- The outlet of a floor scrubber's squeegee, where air and dirty water enter the suction hose.
- Stands on the squeegee's top, a 4 mm stainless plate with a 35 mm hole.
- Takes a push-on soft hose cuff for 38 mm, 46 mm long, whose lower end stops 6 mm above the plate.
- The hose tugs sideways when the squeegee swings: up to 100 N, about 50 mm above the plate.
- Wet grit, lint and detergent pass through; nothing may catch inside.
- The cuff is pulled off by hand to clear blockages. 300 a year.

Lint catches on any step, so the bore matches the plate's hole at 35 mm. The cuff asks for 38 mm outside. That leaves a 1.5 mm wall, and a plain piece of stainless tube meets all of it.

It is sawn to 40 mm, tumbled to take the burrs off both ends, and welded on top of the plate rather than pushed through it, so the hole stays smooth. The cuff then grips over 34 mm, and the lowest 6 mm stay free for the weld.

The hose's tug is harmless: 100 x 50 / 1,510 = 3.3 MPa. Stainless 304 matches the plate for welding and needs no coating, which the cuff would soon scrape off.

The part in CadQuery (millimetres):

```python
"""Hose stub."""

import cadquery as cq

outside = 38
inside = 35
z0 = 0
z1 = 40

result = (
    cq.Workplane("XY", origin=(0, 0, z0))
    .circle(outside / 2)
    .circle(inside / 2)
    .extrude(z1 - z0)
)
```
